- One of two props that hold an operator's tablet upright on a robot's work table.
- The tablet leans back by 12°. On each side two 2.9 mm tapping screws enter its flat back, 30 and 118 mm above the table.
- Table: one M6 thread for each prop, 66 mm behind the point where the lower screw enters.
- A plastic wedge, 16 mm wide, is bonded into the angle behind the tablet. It rests on the prop's first 58 mm along the table.
- Load: 40 N on the stop button, 44 mm up the tablet's face and nearer to one prop, which then takes about four fifths.
- Shop floor, wiped down daily; 240 a year.

Both faces to be joined are flat, so a strip with one bend does it: S355MC, 16 mm wide to match the wedge and 2 mm thick, laser-cut, folded and powder coated.

The bend leaves 78° between the legs, the tablet's lean taken from a right angle. The upright leg is 130 mm long and takes both tapping screws in 3.4 mm holes. The foot has a 6.6 mm hole for the M6 screw, 67 mm from the bend and so just behind the wedge, where a key gets down to it.

The wedge props the angle, so a push on the button bends the foot at the wedge's heel: 40 x 44 x 0.8 = 1,400 N mm on 10.7 mm³, or about 130 MPa. Soft steel such as DC01 yields from about 140, so a hard blow would bend the foot, and a stop button is there to be struck. Hence S355MC, which yields from 355 MPa: the foot takes about 108 N on the button, where DC01 would take 43. The heel is still the weak spot of so slim a strip, and a blow harder than that will bend it. S355MC folds to the bend's inner radius of 2 mm without trouble; it is hot-rolled, so it is ordered pickled, for the powder coat to hold.

The model, in build123d:

```python
"""Tablet strap, drawn with its upright leg lying flat. The origin is where the bend starts, on the face that meets the tablet; x runs down the tablet's back, and z away from it."""

import math
from build123d import *

UP = (0, 0, 1)
RIGHT = (1, 0, 0)
BACK = (0, 1, 0)
CLEAR = {2.5: 2.9, 3: 3.4, 4: 4.5, 5: 5.5, 6: 6.6, 8: 9, 10: 11}
TABLET_LEAN = 12
TABLET_T = 22


def polar(r, angle, z=0):
    return (r * math.cos(math.radians(angle)), r * math.sin(math.radians(angle)), z)


def block(x, y, z, r=0, about=Axis.Z):
    """A box between the limits x, y and z, whose edges along one axis are rounded."""
    with BuildPart(mode=Mode.PRIVATE) as box:
        with Locations((sum(x) / 2, sum(y) / 2, sum(z) / 2)):
            Box(abs(x[1] - x[0]), abs(y[1] - y[0]), abs(z[1] - z[0]))
        if r:
            fillet(box.edges().filter_by(about) if about else box.edges(), r)
    return box.part


def both(size):
    return (-size / 2, size / 2)


def rod(d, at, along, length, end_d=None):
    return Solid.make_cone(d / 2, end_d / 2, length, Plane(at, z_dir=along)) if end_d else Solid.make_cylinder(d / 2, length, Plane(at, z_dir=along))


def flange(corner, outward, along, width, rise, t, up=UP, angle=90):
    """A bend and its flat, from the edge of a sheet that ends at corner (on its outer face). The flat is rise - 2 t long."""
    centre, radial, on = Vector(0, 2 * t), Vector(polar(1, angle - 90)), Vector(polar(rise - 2 * t, angle))
    with BuildPart(mode=Mode.PRIVATE) as bent:
        with BuildSketch(Plane(corner, x_dir=outward, z_dir=Vector(outward).cross(Vector(up)))):
            with BuildLine():
                for r in (t, 2 * t):
                    CenterArc(centre, r, -90, angle)
                Polyline(centre + 2 * t * radial, centre + 2 * t * radial + on, centre + t * radial + on, centre + t * radial)
                Line((0, t), (0, 0))
            make_face()
        extrude(amount=width, dir=along)
    return bent.part


BACK_T = 3
STRAP = (16, 2, 130, 80)  # of S355MC: in soft steel, a hard blow on the stop button would bend the foot
STRAP_SCREW = 67
SCREWS_Y = (36, 126, 215)
STRAP_Y = (2 * STRAP[1] + (TABLET_T + BACK_T + 2 * STRAP[1]) * math.sin(math.radians(TABLET_LEAN))) / math.cos(math.radians(TABLET_LEAN))
ON_STRAP_FOOT = Pos(0, 0, 2 * STRAP[1]) * Rot(0, -90 - TABLET_LEAN, 0) * Pos(0, 0, -2 * STRAP[1])  # on its underside, where the bend ends

width, t, height, reach = STRAP
with BuildPart() as strap:
    add(block((-height, 0), both(width), (0, t)))
    add(flange((0, -width / 2, 0), RIGHT, BACK, width, reach, t, angle=90 + TABLET_LEAN))
    add([rod(3.4, (STRAP_Y - y, 0, 0), UP, t) for y in SCREWS_Y[:2]], mode=Mode.SUBTRACT)
    add(ON_STRAP_FOOT * rod(CLEAR[6], (STRAP_SCREW, 0, 0), UP, t), mode=Mode.SUBTRACT)

result = strap.part
```
